The emergency stop of a robotic mower: a push of 25 N anywhere on its face must work it, and it also unlatches the lid in front.

Datum is the pivot; x runs back, z up. Two 4 mm pins sit in lugs whose outer faces are 83 mm apart, and project 3.3 mm beyond them. The flat panel below is at z -6. The lid's rear wall is at x 14, with clearance for parts passing below it at 42 to 45 mm off centre. The lid's tab, 32 mm wide, reaches back to x 17.3, with its top at z 8.

A spring 18 mm across stands on the panel at x 38 and pushes with 5 N at rest and 8 N after 6.7 mm. Inside it goes a magnet, 8 x 3 mm, for a sensor under the panel. The bodywork opening ends at x 91, narrows to 142 mm by x 65, and the bodywork round it rises to z 29. Outdoors all year; 8,000 needed.

I want a face that a palm can't miss, so it is 49 × 110 mm, in red ASA that keeps its colour in the sun.

The whole face lies behind the pivot, from x 16 to 65, so a push anywhere turns it the same way. The front edge is the hardest place: 8 × 38 / 16 = 19 N, inside the 25 N. Two arms, 3 mm thick, reach forward to the pins and rest on the panel ahead of them, which sets the upper stop. The lower edge rises at 10° from a point on the panel right below the pivot, and lands flat on the panel when pressed.

A notch in the front wall, 36 mm wide, takes the lid's tab. Its upper edge is at z 11.2, and at 10° it moves back 1.7 mm, enough to let the tab go.

The magnet sits in a post inside the spring, 8.2 mm above the panel. Fully pressed, the post still clears by about half a millimetre. Walls are 2.5 mm.

The model, in build123d:

```python
"""Stop button. x runs back and z up, as in the brief, but here the pivot is at x -8, z 270."""

import math
from build123d import *

DRAFT = 1.5
SIDES = (-1, 1)


def oblong(x0, x1, y0, y1, r):
    return [(x0, y0, r), (x1, y0, r), (x1, y1, r), (x0, y1, r)]


def slope(angle):
    return math.tan(math.radians(angle))


PANEL_Z = 264
LID_WALL = 2.5
LATCH_Z = 281.2
STOP, STOP_TOP, STOP_ANGLE = oblong(8, 57, -55, 55, 7), 293, 10
STOP_PIVOT = (-8, 270)
STOP_ARM = (42, 45)
STOP_X = 30
STOP_MAGNET_Z = PANEL_Z + 8.2
PIN_D = 4
MAGNET_D = 8
MAGNET_H = 3
ALONG_X = Plane((0, 0, 0), x_dir=(0, 1, 0), z_dir=(1, 0, 0))  # sketches in y and z
ALONG_Y = Plane.XZ  # sketches in x and z


def outline(corners, inset=0.0, z=0.0):
    """A closed wire round corners (x, y, radius), set in by inset."""
    points = [Vector(x, y, z) for x, y, _ in corners]
    sense = math.copysign(1, sum(a.cross(b).Z for a, b in zip(points, points[1:] + points[:1])))
    turns = []
    for k, (_, _, r) in enumerate(corners):
        a, b = (points[k] - points[k - 1]).normalized(), (points[(k + 1) % len(points)] - points[k]).normalized()
        angle = math.atan2(a.cross(b).Z, a.dot(b))
        inward = Vector(-(a + b).Y, (a + b).X).normalized() * sense
        tip, way = points[k] + inward * (inset / math.cos(angle / 2)), math.copysign(1, angle) * sense
        r = max(r - way * inset, 0.3) if r else 0
        leg = r * math.tan(abs(angle) / 2)
        turns.append((tip - a * leg, tip + inward * (way * r * (1 / math.cos(angle / 2) - 1)), tip + b * leg))
    edges = []
    for (start, middle, end), (following, _, _) in zip(turns, turns[1:] + turns[:1]):
        if (end - start).length > 1e-6:
            edges.append(Edge.make_three_point_arc(start, middle, end))
        if (following - end).length > 1e-6:
            edges.append(Edge.make_line(end, following))
    return Wire(edges)


def tower(corners, *levels):
    """A solid through one outline at several levels (z, inset)."""
    return Solid.make_loft([outline(corners, inset, z) for z, inset in levels], ruled=True)


def rim_at(solid, z):
    """The edges that lie level at z."""
    return [e for e in solid.edges() if all(abs((e @ t).Z - z) < 1e-4 for t in (0, 0.5, 1))]


def drafted(corners, z0, z1, inset=0.0, draft=DRAFT, edge=0.0):
    """An outline at z0, drawn to z1 with draft; edge rounds its far end."""
    solid = tower(corners, (z0, inset), (z1, inset + abs(z1 - z0) * slope(draft)))
    return solid.fillet(edge, rim_at(solid, z1)) if edge else solid


def peg(d, z0, z1, at=(0, 0), draft=1.0):
    """A round boss or hole, d across at z0, that narrows toward z1."""
    place, height = Plane((at[0], at[1], z0), x_dir=(1, 0, 0), z_dir=(0, 0, z1 - z0)), abs(z1 - z0)
    return Solid.make_cone(d / 2, d / 2 - height * slope(draft), height, place) if draft else Solid.make_cylinder(d / 2, height, place)


def rod(d, z0, z1, at=(0, 0)):
    return peg(d, z0, z1, at, 0)


def across(wire, reach=400):
    """A profile in x and z, drawn right through the mower."""
    return Solid.extrude(Face(ALONG_Y.offset(-reach) * wire), (0, -2 * reach, 0))


def lines(*points):
    return [Edge.make_line(a, b) for a, b in zip(points, points[1:])]


def cut(*tools):
    add(list(tools), clean=False, mode=Mode.SUBTRACT)


def only(shape):
    return max(shape.solids(), key=lambda s: s.volume)


def magnet_seat(mouth, floor, at):
    """A seat for an 8 x 3 disc magnet, with play for glue, cored on to the floor."""
    way = math.copysign(1, floor - mouth)
    return rod(MAGNET_D + 0.2, mouth, mouth + way * MAGNET_H, at).fuse(peg(MAGNET_D - 1.4, mouth + way * MAGNET_H, floor, at, 0.6))


def pin_hole(pivot, d, y0, y1):
    return Pos(pivot[0], 0, pivot[1]) * (ALONG_Y * rod(d, -y0, -y1))


def under_stop(up):
    x, near, far = STOP_PIVOT[0], -30, 100
    return across(Wire(lines((near, PANEL_Z + up), (x, PANEL_Z + up), (far, PANEL_Z + up + (far - x) * slope(STOP_ANGLE)), (far, 220), (near, 220), (near, PANEL_Z + up))), 90)


def stop_body(t):
    return drafted(STOP, PANEL_Z - 1 - t, STOP_TOP - t, t, 0.8, 5 - t)


def stop_arms(t=0.0):
    """They reach forward under the lid to the pivot, and rest on the panel ahead of it."""
    (x, z), front = STOP_PIVOT, STOP[0][0]
    side = across(outline([(x - 9 + t, PANEL_Z - t, 0), (front + 1.5, PANEL_Z - t, 0), (front + 1.5, z + 4.5 - t, 0), (x - 8.6 + t, z + 4.5 - t, 4)]))
    return [only(side & drafted(oblong(x - 20, front + 5, *sorted(way * y for y in STOP_ARM), 0), z + 5, PANEL_Z - 2, t, -0.55)) for way in SIDES]


front = STOP[0][0]
with BuildPart() as button:
    add([stop_body(0), *stop_arms()])
    cut(stop_body(LID_WALL), under_stop(0), ALONG_X * drafted([(-19, 250, 0), (19, 250, 0), (18, LATCH_Z, 0), (-18, LATCH_Z, 0)], front - 2, front + 4, draft=0))
    add(peg(11, STOP_MAGNET_Z, STOP_TOP - 1, (STOP_X, 0), -0.6))
    cut(magnet_seat(STOP_MAGNET_Z, STOP_TOP - LID_WALL, (STOP_X, 0)), pin_hole(STOP_PIVOT, PIN_D + 0.2, -60, 60))

result = only(button.part)
```
